An overhead arm carries microplates from a stacker to the reader on its left, and this beam is the rear side of its frame, needed 500 times a year. With x from the chassis middle and heights from the bench, it stands between chassis walls whose inner faces are at x = -92 and 92 and whose tops are at 161 mm, and joins 8 mm end plates that span x = -274 to -266 and 80 to 88, upward from 163 mm; beneath it pass a nest 135 mm wide, up to 129 mm high, and its plate, up to 139.4 mm. The moving load puts up to 5 N on its left end, where sag spoils the placing of plates to 0.5 mm, and the carriage, running along its front face, must be stopped with its edges at x = -190 and 66; a cover over the arm is held from behind at x = 0, 183 mm up.

Sag at the left end is what counts, and a plate on edge resists it with little weight. I cut the beam by laser from 6 mm 6061; holes and threads follow in a jig.

The arm is 28 mm high and overhangs the left wall by 178 mm to the end plate's screws. Under 5 N this length alone sags 5 x 178³ / (3 x 69,000 x 10,976) = 0.012 mm, which is little beside 0.5 mm. Its lower edge is at 163 mm, 2 mm over the wall.

Between the walls the plate grows downward into a bridge with two legs, so beam and supports are one piece. The legs are 20 mm wide, fit against the walls' inner faces and take M3 screws in their edges. They stand 144 mm apart, 4.5 mm clear of the nest at each side, and the bridge clears a plate by 6.6 mm.

Two M4 threads in the front face hold screws whose heads stop the carriage. A third thread, at x = 0, takes the cover's thumb screw from behind.

The part in FreeCAD (millimetres):

```python
"""Rear beam."""

import FreeCAD as App
import Part
from FreeCAD import Vector

RIGHT, LEFT, REAR, FRONT = Vector(1, 0, 0), Vector(-1, 0, 0), Vector(0, 1, 0), Vector(0, -1, 0)
Y_ARM = 89  # middle of the plate under the arm
X_READER = -220
SIDE_T, HALF = 3, 95  # walls, half the width over the walls
INSIDE = HALF - SIDE_T
ARM_HALF = 71.5
BEAM_T, END_T, BEAM_Y, BEAM_Z, ARM_X = 6, 8, (27, 151), (163, 191), (-266, 80)  # BEAM_Y and ARM_X: inner faces
X_STOPS = (X_READER - 3, 3)
SLAB_X = (33, 63)
SCREWS = {
    "Beam screw": ("ISO7380 M3x10", [(Vector(way.x * HALF, 154, z), way) for way in (LEFT, RIGHT) for z in (128, 152)]),
    "End plate screw": ("ISO10642 M3x12", [(Vector(x, BEAM_Y[1] + BEAM_T, z), REAR)
                                           for x in (ARM_X[0] - END_T / 2, ARM_X[1] + END_T / 2) for z in (168, 186)]),
    "Stop screw": ("ISO4762 M4x5", [(Vector(x, BEAM_Y[1], 185), FRONT) for x in (X_STOPS[0] + SLAB_X[0] - 3.5, X_STOPS[1] + SLAB_X[1] + 3.5)]),  # near the lead screw that drives the carriage
}
PITCH = {3: 0.5, 4: 0.7}
CLEARANCE = {3: 3.4}


def screw_size(standard):
    kind, size = standard.split()
    return kind, *map(float, size.lstrip("M").split("x"))


def drill(places, d, depth):
    return [Part.makeCylinder(d / 2, depth, point, -way) for point, way in places]


def clear(name):
    """Clearance holes for these screws."""
    standard, places = SCREWS[name]
    kind, d, length = screw_size(standard)
    holes = drill(places, CLEARANCE[d], length)
    if kind == "ISO10642":
        holes += [Part.makeCone(1.12 * d, 0, 1.12 * d, point, -way) for point, way in places]
    return holes


def tap(name, past=3):
    """Threads for these screws, so many pitches past their tips."""
    standard, places = SCREWS[name]
    _, d, length = screw_size(standard)
    return drill(places, d, length + past * PITCH[d])


(z0, z1), x0, x1 = BEAM_Z, ARM_X[0] - END_T, ARM_X[1] + END_T
legs = [(-INSIDE, z0), (-INSIDE, 120), (-72, 120), (-72, 146), (72, 146), (72, 120), (INSIDE, 120), (INSIDE, z0)]
outline = [(x0, z0), *legs, (x1, z0), (x1, z1), (x0, z1), (x0, z0)]
plate = Part.Face(Part.makePolygon([Vector(x, BEAM_Y[1], z) for x, z in outline])).extrude(REAR * BEAM_T)

THUMB_SCREW = (Vector(0, Y_ARM + ARM_HALF - 0.3, 183), REAR)

plate = plate.cut(tap("Beam screw") + clear("End plate screw") + drill([THUMB_SCREW], 4, 12) + tap("Stop screw"))

result = plate
Part.show(result)
```
